Two lead batteries stand side by side in a mobile machine and must stay put when it bumps over door sills. This piece holds them down from one side; the same piece, turned half round, does the other.

Datum: the middle of the pair, on top of the 6 mm frame round the batteries' feet. The batteries reach x = ±77, y = ±91 and z = 161 mm, and weigh 5.3 kg each. A foam pad, 4 mm when squeezed, goes on each. M6 threads lie under the frame at (±100, ±100).

On top goes a power supply, 115 × 215 × 30 mm and 0.76 kg, with M4 threads in its underside at (±25, ±75). One side also carries a circuit board of 150 × 80 mm, upright, with its middle at y = 0, z = 90 and fixing holes 140 × 70 mm apart.

Dry, inside covers. 80 a year.

A strip folded twice does it: a foot on the frame, a wall beside the battery and a lip over it. I use 2 mm DC01, laser cut, bent to 2 mm radius and zinc plated.

The wall's inner face is at x = −82, which leaves 5 mm to the battery. The lip's underside is at z = 165, which leaves exactly the 4 mm for the squeezed pad. The lip stops 1 mm short of the middle, so the two halves never touch. The supply is screwed across the gap and ties both lips together, so neither works as a free cantilever.

The supply's screws go in from below, and the 4 mm over the batteries leaves no room for a key. So both halves are screwed to the supply first, and the whole is then set over the batteries. The foot's holes are 7.6 mm for M6, so the joined feet still find their threads. The lip has 4.5 mm holes at (−25, ±75). Four 4.2 mm holes in the wall take pressed-in M3 standoffs for the board. They are in every piece, though only one side uses them, because one drawing then serves both sides.

The model, in build123d:

```python
"""Bridge half."""

import math
from build123d import *

BRACKET_T, BRACKET_R = 2, 2
BATTERY = (77, 181, 167)
FRAME_T, FOAM_T, BRIDGE_HALF, BRIDGE_L, BRIDGE_FOOT = 6, 4, 82, 224, 112
BRIDGE_H = BATTERY[2] - FRAME_T + FOAM_T
BRIDGE = [(-BRIDGE_FOOT, 0), (-BRIDGE_HALF, 0), (-BRIDGE_HALF, BRIDGE_H), (-1, BRIDGE_H)]
BRIDGE_BOLTS = [(x, y) for x in (-100, 100) for y in (-100, 100)]
SUPPLY_BOLTS = [(x, y) for x in (-25, 25) for y in (-75, 75)]
POWER_BOARD, POWER_BOARD_AT = (150, 80), (0, 90)  # on the bridge's left wall
BOARD_RIM = 5
CLEAR = {3: 3.4, 4: 4.5, 5: 5.5, 6: 6.6, 8: 9, 10: 11}
CLINCH = {3: (4.2, 6.3), 4: (5.4, 7.9), 5: (6.4, 8.7)}  # shank, body
DOWN = (Align.CENTER, Align.CENTER, Align.MAX)


def outline(corners, inset=0.0):
    """The face inside corners (x, y, radius), which run counter-clockwise, drawn in by inset."""
    points, edges, arcs = [Vector(c[0], c[1]) for c in corners], [], []
    for k, (p, c) in enumerate(zip(points, corners)):
        a, b = (p - points[k - 1]).normalized(), (points[(k + 1) % len(points)] - p).normalized()
        turn = math.atan2(a.cross(b).Z, a.dot(b))
        left = Vector(-a.Y - b.Y, a.X + b.X).normalized()
        p = p + left * (inset / math.cos(turn / 2))
        r = c[2] - math.copysign(1, turn) * inset if len(c) > 2 and c[2] else 0
        run = r * abs(math.tan(turn / 2))
        arcs.append((p - a * run, p + left * math.copysign(r / math.cos(turn / 2) - r, turn), p + b * run))
    for k, (start, middle, end) in enumerate(arcs):
        if (start - arcs[k - 1][2]).length > 1e-6:
            edges.append(Edge.make_line(arcs[k - 1][2], start))
        if (end - start).length > 1e-6:
            edges.append(Edge.make_three_point_arc(start, middle, end))
    return Face(Wire(edges))


def four(x, y):
    return [(x, y), (-x, y), (-x, -y), (x, -y)]


def moved(points, x=0, y=0):
    return [(px + x, py + y) for px, py in points]


def on(points, z, turn=(0, 0, 0)):
    return [Location((x, y, z), turn) for x, y in points]


def drilled(places, d, depth):
    with Locations(*places):
        Cylinder(d / 2, depth, align=DOWN, mode=Mode.SUBTRACT)


def folded(path, width, t=BRACKET_T, r=BRACKET_R):
    """A strip bent along a path in the XZ plane; the metal lies to the left of the path."""
    ways = [(Vector(*b) - Vector(*a)).normalized() for a, b in zip(path, path[1:])]
    near, far = [], []
    for point, a, b in zip(path, [ways[0], *ways], [*ways, ways[-1]]):
        turn = a.cross(b).Z
        left = Vector(-a.Y - b.Y, a.X + b.X) * (t / (1 + a.dot(b)))
        near.append((*point, r + t * (turn > 0) if turn else 0))
        far.append((point[0] + left.X, point[1] + left.Y, r + t * (turn < 0) if turn else 0))
    extrude(Plane.XZ * outline(near + far[::-1]), width / 2, both=True)


def board_holes(size):
    return four(size[0] / 2 - BOARD_RIM, size[1] / 2 - BOARD_RIM)


with BuildPart() as bridge:
    folded(BRIDGE, BRIDGE_L)
    drilled(on(BRIDGE_BOLTS[:2], BRACKET_T), CLEAR[6] + 1, BRACKET_T)
    drilled(on(SUPPLY_BOLTS[:2], BRIDGE_H + BRACKET_T), CLEAR[4], BRACKET_T)
    drilled([Location((-BRIDGE_HALF, y, z), (0, 90, 0)) for y, z in moved(board_holes(POWER_BOARD), *POWER_BOARD_AT)], CLINCH[3][0], BRACKET_T)

result = bridge.part
```
